The hollow grip of a pipette stand is open at the top and needs a smooth closure that a gloved hand can also lift by, with up to 60 N. Measured from the grip's top face, its ABS rim is 49.8 mm across there and 50 mm across 3.5 mm lower down, where it flares inwards below; the wall is about 2.2 mm, and thickens to about 2.8 mm at the top face. The joint is never opened and must keep out water, cleaner and ethanol. Up to 48 mm of height is free above. Each stand takes one, for 10,000 stands a year.

A joint that is never opened and must be tight can be cemented. ABS on ABS welds with solvent, so I take the same plastic and leave out screws and snaps.

A skirt reaches 3.5 mm down over the rim, with a bore that tapers like the rim and 0.05 mm of room for cement. Less its 0.5 mm lead-in, the lap is 2π × 25 × 3 = 470 mm², so 60 N gives 0.13 MPa in shear. A ledge 1.5 mm wide lands on the grip's top face and sets the height.

The outside is 56 mm across, which leaves a lip of about 3 mm beyond the rim, with a rounded outer edge for the fingers. The top is a shallow dome 6 mm high and 2.2 mm thick, so liquid runs off. With no undercut, it is moulded in a simple two-part tool with a straight pull.

The model, in FreeCAD:

```python
"""Handle cap. Heights are from the grip's top face. Its skirt is cemented all round the grip's tapered rim"""

from math import acos, atan2, cos, pi, radians, sin, tan
import FreeCAD as App
import Part
from FreeCAD import Vector

WALL = 2.2
DRAFT = 1.5
RIB_DRAFT = 0.6
SOFT_R = 1.5
FIT, LEAD_IN = 0.1, 0.5  # least play between mouldings, and their entry chamfers
MOUTH_R = 25
CAP_R, CAP_SKIRT, CAP_EDGE, CAP_DOME, CAP_ROUND = 28, 3.5, 2.4, 6, 3
CAP_SEAT = 1.5


def lean(height, angle=RIB_DRAFT):
    """How far a drafted wall moves over its height."""
    return height * tan(radians(angle))


def polar(centre, radius, angle):
    """Point on a circle in the XZ plane, its angle taken from +x towards +z."""
    return centre + Vector(radius * cos(angle), 0, radius * sin(angle))


def arc(centre, radius, start, end):
    """Arc in the XZ plane between two angles."""
    return Part.Arc(*[polar(centre, radius, a) for a in (start, (start + end) / 2, end)]).toShape()


def dome(top, rim):
    """Centre and radius of the sphere with its top on the axis that passes through the rim."""
    drop = top - rim[1]
    radius = (rim[0] ** 2 + drop ** 2) / (2 * drop)
    return Vector(0, 0, top - radius), radius


bore = MOUTH_R + FIT / 2
shoulder, eaves = (CAP_R - lean(CAP_SKIRT + CAP_EDGE, DRAFT), CAP_EDGE), (MOUTH_R - WALL, CAP_EDGE - CAP_SEAT)
draft = radians(DRAFT)

outer, outer_r = dome(CAP_DOME, shoulder)
inner, inner_r = dome(CAP_DOME - WALL, eaves)

# round between the dome and the drafted wall
wall_distance = CAP_R * cos(draft) - (CAP_SKIRT + outer.z) * sin(draft)
round_angle = draft + acos((wall_distance - CAP_ROUND) / (outer_r - CAP_ROUND))
round_centre = polar(outer, outer_r - CAP_ROUND, round_angle)

# soft outer edge at the foot of the skirt
soft_centre = Vector(CAP_R - (SOFT_R + SOFT_R * sin(draft)) / cos(draft), 0, SOFT_R - CAP_SKIRT)

edges = [
    arc(outer, outer_r, pi / 2, round_angle),
    arc(round_centre, CAP_ROUND, round_angle, draft),
    Part.makeLine(polar(round_centre, CAP_ROUND, draft), polar(soft_centre, SOFT_R, draft)),
    arc(soft_centre, SOFT_R, draft, -pi / 2),
]
edges += Part.makePolygon([
    polar(soft_centre, SOFT_R, -pi / 2),
    Vector(bore + LEAD_IN, 0, -CAP_SKIRT),
    Vector(bore - LEAD_IN * sin(draft), 0, -CAP_SKIRT + LEAD_IN * cos(draft)),
    Vector(bore - lean(CAP_SKIRT, DRAFT), 0, 0),
    Vector(MOUTH_R - CAP_SEAT, 0, 0),
    Vector(eaves[0], 0, eaves[1]),
]).Edges
edges += [
    arc(inner, inner_r, atan2(eaves[1] - inner.z, eaves[0]), pi / 2),
    Part.makeLine(Vector(0, 0, CAP_DOME - WALL), Vector(0, 0, CAP_DOME)),
]
section = Part.Face(Part.Wire(edges))
cap = section.revolve(Vector(0, 0, 0), Vector(0, 0, 1), 360)

result = cap
Part.show(result)
```
